The foot of a 280 kg robot arm carries the whole machine on a track carriage and lets its cables in from the rear; 400 are needed a year, for coolant mist. From the foot plane and the vertical axis, the carriage has M20 anchors at (±255, ±345) and (±345, ±255) mm; a 440 mm reducer carrier sits 215 mm up, with eighteen M16 threads on 380 mm, over a cable tube of 101.6 mm bore with a 130 by 9.5 mm flange; a 350 by 180 mm connector plate stands 404 mm behind the axis, its lower edge 10 mm up, held by eight M6 screws; and a rocking stop turns on a 50 mm pin 300 mm in front and 62 mm up, between two 80 mm buffers with M12 studs, seated 40 mm up at ±170 mm, 316 mm in front. It bears 40 kN·m of tipping moment in an emergency stop, 57 kN on the pin and 57 kN on a buffer, and is hoisted by four M24 eye bolts. The gauge that sets the turning axis to zero puts an 8 mm pin into its side, 201 mm up and 38° from the rear towards -X.

A drum, four feet, a cable duct and several bosses in one piece call for a casting. Ductile iron, sand cast, suits 400 a year and takes the shocks of the stop.

The drum is 470 mm across with 16 mm walls, and ribs run from it to the feet. Only four 180 mm pads touch the carriage, so little is milled and the foot can't rock on a high middle. Each pad takes two anchors. Tipping over a corner is the worst: opposite pads are 849 mm apart there, and two anchors share 40 / 0.849 = 47 kN, about 24 kN each.

The carrier is bolted from below, through a deck 36 mm thick at the bolt circle. A recess centres it, and a second one takes the tube's flange underneath.

The pin sits 60 mm deep in a 90 mm long boss. The buffers stand on bosses that run down to the foot plate. A wall across the duct, with a hole for a cable gland, shuts the sockets off from the hollow drum.

The model, in build123d:

```python
"""Base."""

import math
from collections import namedtuple
from functools import cache
from build123d import *

X, Y, Z = Vector(1, 0, 0), Vector(0, 1, 0), Vector(0, 0, 1)
ORIGIN = Vector(0, 0, 0)
STOCK = 3  # on cast faces that are machined
SPOT_FACE = 2  # under a head that bears on a casting
LEAD_IN = 1  # chamfer of milled seats
EDGE = 0.5  # chamfer of turned edges and milled rims
ARRIS = 1.5  # chamfer or round of the open edges of castings
CLEARANCE = {3: 3.4, 4: 4.5, 5: 5.5, 6: 6.6, 8: 9, 10: 11, 12: 13.5, 16: 17.5, 20: 22}
COUNTERBORE = {5: 10, 6: 11, 8: 15, 10: 18, 12: 20, 16: 26}
PITCH = {3: 0.5, 4: 0.7, 5: 0.8, 6: 1, 8: 1.25, 10: 1.5, 12: 1.75, 16: 2, 20: 2.5, 24: 3}
FIXTURE_HOLE = 8  # holds a piece on the machine's table
GAUGE_D, GAUGE_DEPTH = 8, 8  # each axis is mastered by a two-pin gauge, which enters both of its links only at zero
Circlet = namedtuple("Circlet", "d count size")  # a bolt circle
Buffer = namedtuple("Buffer", "d height stud")
J1_BUFFER = Buffer(80, 80, 12)
BUFFER_STUD_L = 14
FOOT, FOOT_TOP, FOOT_PAD, FOOT_PAD_D, FOOT_PAD_AT = 800, 34, 6, 180, 300
ANCHOR_NEAR, ANCHOR_FAR, ANCHOR_HOLE, ANCHOR_SEAT_D = 255, 345, 24, 44
BASE_D, BASE_WALL, BASE_TOP, BASE_DECK = 470, 16, 215, 36
LIFT_EYE_AT, LIFT_BOSS_D, LIFT_BOSS_TOP = 335, 56, 52  # for four M24 eye bolts
DUCT_W, DUCT_LOW, DUCT_TOP, DUCT_LIP = 350, 10, 190, 26
DUCT_WALL, TRUNK_GLAND_AT, TRUNK_GLAND_D = 10, Vector(-45, 236, 100), 63
PANEL_GAP = 4
PANEL_BOSS_D = 12
J1_CARRIER_D = 440
J1_CARRIER_BOLTS = Circlet(380, 18, 16)
GUARD_BORE = 101.6
GUARD_FLANGE_D = 130
GUARD_FLANGE_T = 10
SWING_Y = -300
SWING_Z = 62
J1_BUFFER_X, J1_BUFFER_Z = 170, 40
STOP_PIN_D = 50
STOP_PIN_L = 60
STOP_BOSS_L = 90


def plane(at, axis):
    """A plane through a point; its x runs along X, or along Y where X is its normal."""
    axis = Vector(axis).normalized()
    return Plane(Vector(at), x_dir=Y if abs(axis.X) > 0.999 else X - axis * axis.X, z_dir=axis)


def polar(at, axis, radius, angle):
    turn = math.radians(angle)
    return plane(at, axis).from_local_coords((radius * math.cos(turn), radius * math.sin(turn), 0))


def circle_of(bolts, at=ORIGIN, axis=Z, phase=0.5):
    return [polar(at, axis, bolts.d / 2, (k + phase) * 360 / bolts.count) for k in range(bolts.count)]


def point(frame, at=ORIGIN):
    return (frame * Pos(Vector(at))).position


def way(frame, axis):
    return point(frame, axis) - frame.position


Facing = namedtuple("Facing", "name spots axis d inner rise spigot", defaults=(0, STOCK, False))  # a ring cut down to its spots
Land = namedtuple("Land", "name at axis width height")  # a joint face, inside this rectangle
Boring = namedtuple("Boring", "name spots axis d depth cored fit", defaults=(0, True))
Drilling = namedtuple("Drilling", "name spots axis d depth kind pitch sink", defaults=("drill", 0, 0))  # kind: drill, tap, ream, fixture; sink: chamfer of a mouth that stays open
Rim = namedtuple("Rim", "name spots axis d side", defaults=(1,))  # a round edge that the chamfer mill breaks, outside (1) or inside (-1)


def disc(at, axis, d, length, mode=Mode.ADD):
    with Locations(plane(at, axis)):
        Cylinder(d / 2, length, align=(Align.CENTER, Align.CENTER, Align.MIN), mode=mode)


def block(xs, ys, zs, mode=Mode.ADD):
    with Locations((min(xs), min(ys), min(zs))):
        Box(*(abs(b - a) for a, b in (xs, ys, zs)), align=Align.MIN, mode=mode)


def outline(points, mode=Mode.ADD):
    """A polygon in the open sketch; a third number is that corner's radius."""
    corners = [p[:2] for p in points]
    if sum(a[0] * b[1] - a[1] * b[0] for a, b in zip(corners, corners[1:] + corners[:1])) < 0:
        corners.reverse()
    with BuildSketch() as shape:
        Polygon(*corners, align=None)
        for u, v, radius in (p for p in points if len(p) == 3):
            fillet(shape.vertices().sort_by_distance((u, v, 0))[0], radius)
    add(shape.sketch, mode=mode)


def prism(points, axis, start, end, mode=Mode.ADD):
    """An outline in (y, z), (x, z) or (x, y), extruded along X, Y or Z."""
    base = Plane.YZ if axis == X else Plane.XZ if axis == Y else Plane.XY
    with BuildSketch(Plane(axis * start, x_dir=base.x_dir, z_dir=base.z_dir)) as shape:
        outline(points)
    extrude(shape.sketch, amount=abs(end - start), dir=axis * math.copysign(1, end - start), mode=mode)


def turned(points, at=ORIGIN, axis=Z, mode=Mode.ADD, arc=(0, 360)):
    """An outline of (diameter, height) points, revolved about the axis."""
    out = polar(ORIGIN, axis, 1, arc[0])
    with BuildSketch(Plane(Vector(at), x_dir=out, z_dir=out.cross(axis))) as half:
        outline([(d / 2, *rest) for d, *rest in points])
    revolve(half.sketch, Axis(at, axis), arc[1] - arc[0], mode=mode)


def slab(points, axis, start, end):
    """A cast rib, pad or lever: a prism with the edges of both its faces broken."""
    with BuildPart() as piece:
        prism(points, axis, start, end)
        levels = piece.edges().group_by(Axis(ORIGIN, axis))
        chamfer(levels[0] + levels[-1], ARRIS)
    add(piece.part)


def boss(at, axis, d, length):
    """A cast round with both its rims broken."""
    turned([(0, 0), (d - 2 * ARRIS, 0), (d, ARRIS), (d, length - ARRIS), (d - 2 * ARRIS, length), (0, length)], at, axis)


def faced_rim(d, face, side=1):
    """The cast chamfer round a face that is cut; it runs deeper than the stock, so the cutter leaves no square edge."""
    return [(d, face - side * ARRIS), (d - 2 * (ARRIS + STOCK), face + side * STOCK)][::side]


def mirrored(half):
    return half + [(-u, *rest) for u, *rest in reversed(half)]


def machine(*features):
    """Cuts faces, seats and holes out of the open part."""
    for f in features:
        with BuildPart() as cutter:
            if isinstance(f, Land):
                block((-f.width / 2, f.width / 2), (-f.height / 2, f.height / 2), (0, STOCK + 1))
            elif isinstance(f, Facing):
                nose = [(f.inner - 4 * LEAD_IN, f.rise + LEAD_IN), (f.inner, f.rise - LEAD_IN)] if f.spigot else [(f.inner, f.rise + LEAD_IN)]
                turned([(f.inner, 0), (f.d, 0), (f.d, f.rise + LEAD_IN), *nose])
            elif isinstance(f, Rim):
                turned([(f.d + f.side * EDGE * out, EDGE * up) for out, up in ((-4, 1), (1, -1.5), (1, 1))])
            elif isinstance(f, Boring) and f.fit:
                turned([(0, -f.depth), (f.d, -f.depth), (f.d, -LEAD_IN), (f.d + 2 * LEAD_IN, 0), (0, 0)])
            elif isinstance(f, Drilling) and f.sink:
                turned([(0, -f.depth), (f.d, -f.depth), (f.d, -f.sink), (f.d + 2 * f.sink, 0), (0, 0)])
            elif isinstance(f, Drilling) and f.d > 25:  # a large drill leaves its point
                turned([(0, -f.depth - 0.3 * f.d), (f.d, -f.depth), (f.d, 0), (0, 0)])
            else:
                disc(ORIGIN, -Z, f.d, f.depth)
        with Locations(*[plane(at, f.axis) for at in ([f.at] if isinstance(f, Land) else f.spots)]):
            add(cutter.part, mode=Mode.SUBTRACT)


def tapped(name, spots, axis, size, depth, pitch=0, sink=0):
    return Drilling(name, spots, axis, size, depth, "tap", pitch or PITCH[size], sink)


def on_rim(at, axis, d, angle):
    """A point of a rim, and the way out there."""
    return polar(at, axis, d / 2, angle), polar(ORIGIN, axis, 1, angle)


GAUGE_ANGLE = {"J1": 128, "J2": 70, "J3": 44, "J4": 135, "J5": 270, "J6": 191.25}


def gauge_hole(joint, at, axis, d):
    spot, out = on_rim(at, axis, d, GAUGE_ANGLE[joint])
    return Drilling(f"{joint} mastering hole", [spot], out, GAUGE_D, GAUGE_DEPTH, "ream")


class Pad(namedtuple("Pad", "at out")):
    """A face of an end stop: its middle and the way it looks."""

    def facing(self, buffer, frame):
        """The face at the buffer's other end, in the frame where this one's link touches it."""
        return Pad(point(frame, self.at + self.out * buffer.height), way(frame, -self.out))

    def corner(self, along, behind=0):
        """A point of its section as (y, z)."""
        return tuple(self.at + self.out.cross(X) * along - self.out * behind)[1:]

    def stud_hole(self, buffer):
        return tapped("buffer stud", [self.at], self.out, buffer.stud, BUFFER_STUD_L + 2)


CORNERS = [(1, 1), (-1, 1), (-1, -1), (1, -1)]
FOOT_PADS = [Vector(u, v, 0) * FOOT_PAD_AT for u, v in CORNERS]
ANCHORS = [Vector(u * a, v * b, FOOT_TOP) for u, v in CORNERS for a, b in ((ANCHOR_NEAR, ANCHOR_FAR), (ANCHOR_FAR, ANCHOR_NEAR))]
LIFT_EYES = [Vector(u * LIFT_EYE_AT, v * LIFT_EYE_AT, LIFT_BOSS_TOP) for u, v in CORNERS]
PANEL_BACK = FOOT / 2 + PANEL_GAP
PANEL_SCREWS = [Vector(side * x, PANEL_BACK, z) for side in (1, -1) for x in (60, (DUCT_W - DUCT_LIP) / 2) for z in (DUCT_LOW + DUCT_LIP / 2, DUCT_TOP - DUCT_LIP / 2)]
DUCT_MOUTH = mirrored([(DUCT_W / 2 - DUCT_LIP, DUCT_LOW + DUCT_LIP, 10), (DUCT_W / 2 - DUCT_LIP, DUCT_TOP - DUCT_LIP, 10)])
SWING_AT = Vector(0, SWING_Y, SWING_Z)
J1_CARRIER_HOLES = circle_of(J1_CARRIER_BOLTS, phase=0)
J1_SEATS = [Pad(Vector(side * J1_BUFFER_X, SWING_Y - 16, J1_BUFFER_Z), Z) for side in (1, -1)]
BASE_CUTS = [
    Drilling("fixture holes", [Vector(u * 310, v * 190, FOOT_TOP) for u, v in CORNERS], Z, FIXTURE_HOLE, FOOT_TOP, "fixture", sink=EDGE),
    Facing("foot pads", FOOT_PADS, -Z, FOOT_PAD_D + 4),
    Facing("deck rim", [Z * (BASE_TOP + 6)], Z, BASE_D + 4, J1_CARRIER_D - 10),
    Boring("carrier seat", [Z * (BASE_TOP + 6)], Z, J1_CARRIER_D, 6, GUARD_BORE),
    Boring("guard tube seat", [Z * BASE_TOP], Z, GUARD_FLANGE_D, GUARD_FLANGE_T, GUARD_BORE),
    Boring("anchor spot faces", ANCHORS, Z, ANCHOR_SEAT_D, SPOT_FACE, 0, False),
    Rim("anchor spot faces", ANCHORS, Z, ANCHOR_SEAT_D, -1),
    Drilling("anchor holes for M20", [at - Z * SPOT_FACE for at in ANCHORS], Z, ANCHOR_HOLE, FOOT_TOP, sink=EDGE),
    Drilling("carrier bolts", [at + Z * BASE_TOP for at in J1_CARRIER_HOLES], Z, CLEARANCE[16], BASE_DECK + 1),
    Boring("carrier bolt spot faces", [at + Z * (BASE_TOP - BASE_DECK) for at in J1_CARRIER_HOLES], -Z, COUNTERBORE[16], SPOT_FACE, 0, False),
    tapped("connector plate screws", PANEL_SCREWS, Y, 6, 14),
    Drilling("stop pin", [SWING_AT], -Y, STOP_PIN_D, STOP_PIN_L),
    tapped("stop pin bolt", [SWING_AT + Y * STOP_PIN_L], -Y, 12, STOP_BOSS_L - STOP_PIN_L + 4),
    *[seat.stud_hole(J1_BUFFER) for seat in J1_SEATS],
    Facing("eye bolt seats", LIFT_EYES, Z, LIFT_BOSS_D + 4),
    tapped("eye bolts", LIFT_EYES, Z, 24, 38, sink=EDGE),
    gauge_hole("J1", Z * (BASE_TOP - 14), Z, BASE_D),
]


@cache
def base_casting():
    half, room = FOOT / 2, BASE_D - 2 * BASE_WALL
    with BuildPart() as rib:
        slab([(225, 30), (470, 30), (470, 44), (225, 150)], Y, -9, 9)
    with BuildPart() as base:
        claw = [(275, 110, 60), (half, 215, 40), (half, half, 70), (215, half, 40), (110, 275, 60)]
        prism([(c * x - s * y, s * x + c * y, r) for c, s in ((1, 0), (0, 1), (-1, 0), (0, -1)) for x, y, r in claw], Z, FOOT_PAD, FOOT_TOP)
        fillet(base.edges().group_by(Axis.Z)[-1], 6)
        chamfer(base.edges().group_by(Axis.Z)[0], ARRIS)
        for pad in FOOT_PADS:
            turned([(0, -STOCK), *faced_rim(FOOT_PAD_D, 0, -1), (FOOT_PAD_D, FOOT_PAD), (0, FOOT_PAD)], pad)
        top = BASE_TOP + 6 + STOCK
        turned([(0, FOOT_PAD), (BASE_D + 40, FOOT_PAD), (BASE_D + 40, FOOT_TOP), (BASE_D, FOOT_TOP + 30, 30), *faced_rim(BASE_D, top - STOCK), (0, top)])
        with PolarLocations(0, len(CORNERS), 45):  # ribs to the feet
            add(rib.part)
        for at in LIFT_EYES:
            turned([(0, -27), (LIFT_BOSS_D, -27), *faced_rim(LIFT_BOSS_D, 0), (0, STOCK)], at)
        slab(mirrored([(DUCT_W / 2, DUCT_LOW, 3), (DUCT_W / 2, DUCT_TOP, 12)]), Y, 140, half)  # cable duct
        for at in PANEL_SCREWS:  # the plate stops on these, with its gasket squeezed
            disc(at, -Y, PANEL_BOSS_D, PANEL_GAP)
        turned([(0, 0), (88, 0, 3), (96, 72), (64, STOP_BOSS_L), (0, STOP_BOSS_L)], SWING_AT, Y)  # boss of the swing stop
        for seat in J1_SEATS:
            boss(seat.at, -Z, J1_BUFFER.d + 16, J1_BUFFER_Z - FOOT_PAD)
        turned([(0, 0), (room + 2 * (FOOT_PAD + ARRIS), 0), (room, FOOT_PAD + ARRIS), (room, BASE_TOP - BASE_DECK, 12), (330, BASE_TOP - BASE_DECK),
                (290, BASE_TOP - 18), (GUARD_BORE, BASE_TOP - 18, ARRIS), (GUARD_BORE, BASE_TOP + STOCK), (J1_CARRIER_D - 2 * STOCK, BASE_TOP + STOCK),
                (J1_CARRIER_D - 2 * STOCK, top), (0, top)], mode=Mode.SUBTRACT)
        prism(mirrored([(DUCT_W / 2 - 14, 24, 8), (DUCT_W / 2 - 14, DUCT_TOP - 14, 8)]), Y, 100, half - 22, Mode.SUBTRACT)
        prism(DUCT_MOUTH, Y, 300, half, Mode.SUBTRACT)
        boss(SWING_AT + Y * STOP_BOSS_L, -Y, 40, 18)
        block((4 - DUCT_W / 2, DUCT_W / 2 - 4), (TRUNK_GLAND_AT.Y - DUCT_WALL, TRUNK_GLAND_AT.Y), (DUCT_LOW + 4, DUCT_TOP - 4))  # shuts the sockets' room
        disc(TRUNK_GLAND_AT, -Y, TRUNK_GLAND_D + 2, DUCT_WALL, Mode.SUBTRACT)
    return base.part


blank = base_casting()
features = BASE_CUTS

with BuildPart() as piece:
    add(blank)
    machine(*features)

result = piece.part
```
